Each of the drone's two tail tubes needs an end piece; that makes 12 a year. The tail slides on over the tube, and its electrical plug connects there. Distances run along the tube from its rear end.

- Tube: 25.4 mm outside, 0.9 wall. The end piece is bonded in.
- The tail's fitting has a conical seat: 25.4 mm across at 1 mm behind the tube's end, 16.2 at 12 mm. The end piece must find this cone and centre the tail in it.
- Cable socket: 4 x 9 mm and 10 long, on the axis, its mouth 12 mm behind the tube's end. Its 3 mm lead comes down the tube.
- A horizontal M4 screw crosses the tube 73 mm ahead of its end. At 1 N m it clamps with about 1,250 N, and the thin tube must not be crushed.

Three jobs meet inside one tube: guiding, holding the socket and backing the clamp screw. One PA12 part printed from powder does all three.

Outside the tube is a 12 mm cone that ends at 16 mm diameter, to match the seat. A slot of 4.2 x 9.2 mm through it holds the socket with its mouth flush.

Inside, a sleeve of 23.4 mm reaches 84 mm forward, 11 mm past the screw. It is bored to 19.4 mm for the lead.

Across the bore, in line with the screw, stands a web 9 mm thick and 20 long with a 4.3 mm hole. It carries the clamping force from side to side: 1,250 N on about 165 mm² is 7.6 MPa, so the tube keeps its shape. The web leaves about 5 mm free above and below, and the 3 mm lead passes there.

The part in CadQuery (millimetres):

```python
"""Tail socket holder. Leads the tail tube into its shoe, the tail's fitting, and holds the socket of the tail's lead; its web fills the tube round the cross screw, which so can't crush it.

z = 0 is the tube's rear end; z runs aft, and x down. The values named _X count from the drone's nose.
"""

import cadquery as cq

GLUE = 0.1  # bond line
INCH_TUBE_D, INCH_TUBE_WALL = 25.4, 0.9
ROTOR_X = (132, 1272)
TAIL_TUBE_X = (ROTOR_X[1] - 34, 1838)
HOLDER_NOSE, HOLDER_WEB = (16, 12), (20, 9)  # the nose: tip diameter, length; the web round the cross screw
SHOE_SCREW_X = 1765
SHOE_SCREW_HOLE = 4.3
SERVO_PLUG = (4, 9, 10)


def turned(*outline):
    """A round body about z from its half section (radius, z)."""
    return cq.Workplane("XZ").polyline(outline).close().revolve(360, (0, 0, 0), (0, 1, 0))


def tube_nose(tip, length, spigot):
    """A cone that is glued into the end of a 1 inch tube, and finds the bore for it."""
    outside, inside = INCH_TUBE_D / 2 - GLUE, INCH_TUBE_D / 2 - INCH_TUBE_WALL - GLUE
    return turned((0, -spigot), (inside - 0.5, -spigot), (inside, 0.5 - spigot), (inside, 0), (outside, 0), (outside, 1), (tip / 2, length), (0, length))


(web_l, web_t), screw_z = HOLDER_WEB, SHOE_SCREW_X - TAIL_TUBE_X[1]
length, bore = web_l / 2 + 1 - screw_z, INCH_TUBE_D / 2 - 3

socket = cq.Workplane("XY").box(SERVO_PLUG[0] + 2 * GLUE, SERVO_PLUG[1] + 2 * GLUE, 2 * HOLDER_NOSE[1])
cavity = cq.Workplane("XY").circle(bore).extrude(-length)
web = cq.Workplane("XY", origin=(0, 0, screw_z)).box(web_t, 2 * bore + 1, web_l)
screw = cq.Workplane("XZ", origin=(0, 0, screw_z)).circle(SHOE_SCREW_HOLE / 2).extrude(INCH_TUBE_D, both=True)

result = tube_nose(*HOLDER_NOSE, length).cut(socket).cut(cavity).union(web).cut(screw)
```
